The robot's battery stands on its base plate and must stay put when the robot hits a sill, yet come out with hand tools. Design what holds it down.

The pack weighs 1.1 kg, is 136 wide, 60 long and 90 high, and has a soft sleeve. Foam lies under it and on top, squeezed to 3.4 mm each, and 2 mm of foam covers its front and back. Stops on the floor already hold its foot lengthwise; its top is free.

Datum: the plate under the pack's middle. M4 studs stand 80 to each side. Behind them, from 15 mm on, the plate is taken by another bracket. Cable looms run from 84 outward above the studs. The deck's bosses begin 102 above the plate. Jolts reach 1 g in any direction. 500 a year.

A steel hoop over the pack needs only two nuts. It is laser-cut from 2 mm S355, folded six times and zinc plated.

Inside it is 90 + 2 x 3.4 = 96.8 high, so tightening the nuts squeezes the foam by the right amount and can't crush the cells. Its top lies at 98.8, below the deck's bosses. Between the legs are 137 mm, half a millimetre of play each side.

The band is 28 wide, which leaves 1 mm to the bracket beside its feet. At the top it widens, and tabs 72 long fold down 18 mm over the pack's front and back. They are 64 apart, the pack plus its foam, and hold the free top lengthwise.

A 1 g jolt puts at most 11 N there. The two legs stand edge-on to it, and their 28 mm width makes the stress negligible. All bends have a 3 mm inside radius.

The legs stand half a millimetre from the soft sleeve with no foam between, where jolts could make a sharp cut edge chafe it through to the cells. So the band's edges toward the pack are rounded to 0.5 mm, and all others are deburred. Both are done on the flat blank, before it is folded and plated.

The part in FreeCAD (millimetres):

```python
"""Battery strap."""

import FreeCAD as App
import Part
from FreeCAD import Vector

M4_CLEAR = 4.5
BATTERY_L = 60
BATTERY_W = 136
BATTERY_H = 90
PAD_FITTED = 3.4
STRAP_W, STRAP_T, STRAP_R, STRAP_PLAY, STRAP_STUD_Y, STRAP_FOOT_Y = 28, 2, 3, 0.5, 80, 87
STRAP_TAB_W, STRAP_TAB_H = 72, 18
STRAP_EDGE_R = 0.5  # on the band's cut edges toward the pack, whose soft sleeve they could chafe
BUFFER_FITTED = 2
PACK_ROOM = BATTERY_L + 2 * BUFFER_FITTED


def bend(shape, corners, r):
    """Round the edges centred on the corners, on both sides of the middle."""
    edges = []
    for e in shape.Edges:
        c = e.CenterOfMass
        place = Vector(abs(c.x), abs(c.y), c.z)
        if any(place.distanceToPoint(corner) < 0.01 for corner in corners):
            edges.append(e)
    return shape.makeFillet(r, edges)


STRAP_H = BATTERY_H + 2 * PAD_FITTED  # inside

leg, tab = BATTERY_W / 2 + STRAP_PLAY, PACK_ROOM / 2
top, r_out = STRAP_H + STRAP_T, STRAP_R + STRAP_T

half = [(leg, STRAP_H), (leg, 0), (STRAP_FOOT_Y, 0), (STRAP_FOOT_Y, STRAP_T), (leg + STRAP_T, STRAP_T), (leg + STRAP_T, top)]
outline = half + [(-y, z) for y, z in reversed(half)]
points = [Vector(-STRAP_W / 2, y, z) for y, z in outline]
hat = Part.Face(Part.makePolygon(points + points[:1]))
strap = hat.extrude(Vector(STRAP_W, 0, 0))
strap = bend(strap, [Vector(0, leg, STRAP_H), Vector(0, leg + STRAP_T, STRAP_T)], STRAP_R)
strap = bend(strap, [Vector(0, leg + STRAP_T, top), Vector(0, leg, 0)], r_out)
inner = [e for e in strap.Edges
         if abs(abs(e.CenterOfMass.y) - leg) < 0.01 and abs(abs(e.CenterOfMass.x) - STRAP_W / 2) < 0.01]
strap = strap.makeFillet(STRAP_EDGE_R, inner)  # runs on round the bends

# they stiffen the top, and keep the pack from shifting lengthwise
half = [(tab, STRAP_H), (tab, top - STRAP_TAB_H), (tab + STRAP_T, top - STRAP_TAB_H), (tab + STRAP_T, top)]
outline = half + [(-x, z) for x, z in reversed(half)]
points = [Vector(x, -STRAP_TAB_W / 2, z) for x, z in outline]
tabs = Part.Face(Part.makePolygon(points + points[:1])).extrude(Vector(0, STRAP_TAB_W, 0))
tabs = bend(tabs, [Vector(tab, 0, STRAP_H)], STRAP_R)
tabs = bend(tabs, [Vector(tab + STRAP_T, 0, top)], r_out)
strap = strap.fuse(tabs).removeSplitter()

for y in (-STRAP_STUD_Y, STRAP_STUD_Y):
    strap = strap.cut(Part.makeCylinder(M4_CLEAR / 2, STRAP_T, Vector(0, y, 0)))

result = strap
Part.show(result)
```
